At the upper end of a vacuum bottle, five parts must share one axis and a vacuum-tight joint. This ring brings them together. Heights are in mm from the bellows' upper end, counted outward.

- The bellows is 30 in bore and 41 outside, and ends at 0.
- Beyond it are stacked a copper shield and a Kovar end cap, each of 0.91 sheet, then a seat 4.76 thick. All have a 30 bore. The seat's outer face is at 8.1.
- A plastic stem guide, 28 in diameter, is pushed in from outside after brazing. Its flange rests on the seat, with a 1 mm fillet beneath.
- The bellows pulls with up to 6.7 N/mm × 6.8 mm = 46 N, when the contacts are closed and have worn by 2 mm.
- Everything except the guide is brazed in one vacuum cycle.
- We build 400 contactors a year with three bottles each: 1,200 rings.

The ring does the work of a brazing fixture. Its sleeve is 29.9 mm outside, so every 30 mm bore slides on with 0.05 mm a side, close enough to centre the stack and for braze to fill, except in the cap. At 800 °C the steel sleeve has grown by 0.44 mm and the Kovar cap's bore by only 0.24 mm, so in a 30 mm bore the sleeve would jam by 0.1 mm. I therefore ask the cap's designer to open its bore from 30 to 30.2 mm before any are brazed, and keep the sleeve straight for the other parts. The cap then has 0.15 mm a side when cold, and 0.05 mm a side in the furnace, where the braze flows.

Inside it is bored to 28.1 mm for the 28 mm guide. Between those two diameters only 0.9 mm of wall is left. I turn it from hollow bar in 304L, in two chuckings; stainless steel suits the bellows and the furnace.

A flange 40 mm in diameter and 1.5 mm thick gives the bellows a face to end on. Its other side offers the shield a braze ring 5 mm wide, ample for 46 N and for a tight seal. Below the flange a 3 mm pilot enters the bellows.

The sleeve ends at 6.9 mm, 1.2 short of the seat's face. Running it up flush would foul the fillet under the guide's flange and hold the guide off its seat.

The model, in FreeCAD:

```python
"""Bellows collar. Centres bellows, arc shield, cap and guide seat on each other, and takes the guide; the bellows ends on its flange at z = 0."""

import FreeCAD as App
import Part
from FreeCAD import Vector

STRIP = 4.76
CAP_T = 0.91
SHIELD_T = 0.91
BRAZE_PLAY = 0.1
BELLOWS_BORE = 30
BELLOWS_PILOT, COLLAR_FLANGE = (BELLOWS_BORE - BRAZE_PLAY, 3), (40, 1.5)
GUIDE_D = 28
GUIDE_SEAT_T = STRIP
GUIDE_FILLET = 1
COLLAR_TOP = COLLAR_FLANGE[1] + SHIELD_T + CAP_T + GUIDE_SEAT_T - GUIDE_FILLET - 0.2

bore, (pilot, length), (flange, lip) = (GUIDE_D + BRAZE_PLAY) / 2, BELLOWS_PILOT, COLLAR_FLANGE
collar = Part.makeCylinder(pilot / 2, length + COLLAR_TOP, Vector(0, 0, -length))
collar = collar.fuse(Part.makeCylinder(flange / 2, lip)).removeSplitter()
collar = collar.cut(Part.makeCylinder(bore, length + COLLAR_TOP + 2, Vector(0, 0, -length - 1)))

result = collar.removeSplitter()
Part.show(result)
```
